- This is the top member of a cart's side panel. The upper box, with its load, stands on it and is bolted to it.
- Datum: middle of the rail.
- Two 15 mm square posts carry it, centred at 237 mm each way, with tops cut at 45 degrees. The panel is 489 mm long outside.
- The box has M6 threaded bushes at 205 mm each way, on the rail's centre line. Their 12 mm collars bear down on the rail.
- M6 bolts come up from below, each with a 12 mm washer. A steel sleeve of 10 mm diameter, put in from above, surrounds each bolt inside the rail.
- A 0.5 mm skin is spot-welded to the outer face.
- Load: 300 N down at each bush, with the cart's load at one end.
- Outdoor use; two per cart, 4,000 a year.

Each bush presses 32 mm from a post's centre, so the bending is small: 300 x 32 = 9,600 N·mm. Even at the bolt holes, where the section modulus falls to about 86 mm³, a 15 x 15 x 0.7 mm tube of S235 sees some 110 MPa, under half its yield.

Clamping is the greater danger, because a tightened M6 bolt would crush so thin a tube. The holes are therefore stepped. The top wall has 10.2 mm, which lets the sleeve in. The bottom wall has 7.5 mm, so the sleeve stands on the rim of that hole with the washer beneath it. The bolt still has 1.5 mm of play to find its thread.

The tube is sawn 489 mm long with a 45 degree mitre at both ends, to meet the posts without open ends. The holes are drilled in a jig, well clear of the mitres.

The model, in FreeCAD:

```python
"""Side top rail, drawn about its middle with its top toward -Y."""

import FreeCAD as App
import Part
from FreeCAD import Vector

TUBE = 15
TUBE_R = 1                                       # corner radius of stock tube
WALL = 0.7
SKIN = 0.5
WELD_PLAY = 0.2                                  # of a hole over what is welded into it
LID_D = 500
OVERHANG = 5
BOX_D = LID_D - 2 * OVERHANG
FRAME_D = BOX_D - 2 * SKIN
M6_CLEAR = 7.5
SPACER_D = 10
SIDE_BOLT_X = 205


def sleeved(rail, *places):
    """A sleeve goes in through the top wall (outer) and stands on the bottom one (inner), above the bolt's washer."""
    for x in places:
        outer = Part.makeCylinder((SPACER_D + WELD_PLAY) / 2, TUBE, Vector(x, 0, 0), Vector(0, -1, 0))
        inner = Part.makeCylinder(M6_CLEAR / 2, TUBE, Vector(x, 0, 0), Vector(0, 1, 0))
        rail = rail.cut(outer).cut(inner)
    return rail


def rounded_bar(length, w, h, r):
    """A bar along X, centred on the origin, with its long edges rounded."""
    bar = Part.makeBox(length, w, h, Vector(-length / 2, -w / 2, -h / 2))
    long_edges = [e for e in bar.Edges if abs(e.tangentAt(e.FirstParameter).x) > 0.9]
    return bar.makeFillet(r, long_edges)


length = FRAME_D
w = TUBE
h = TUBE
wall = WALL

bore = rounded_bar(length, w - 2 * wall, h - 2 * wall, TUBE_R - wall)
tube = rounded_bar(length, w, h, TUBE_R).cut(bore)

# 45 degree mitres, long side at -Y
outline = Part.makePolygon([
    Vector(-length / 2, -w / 2, -h),
    Vector(length / 2, -w / 2, -h),
    Vector(length / 2 - w, w / 2, -h),
    Vector(-length / 2 + w, w / 2, -h),
    Vector(-length / 2, -w / 2, -h),
])
mitred = Part.Face(outline).extrude(Vector(0, 0, 2 * h))

result = sleeved(tube.common(mitred), SIDE_BOLT_X, -SIDE_BOLT_X)
Part.show(result)
```
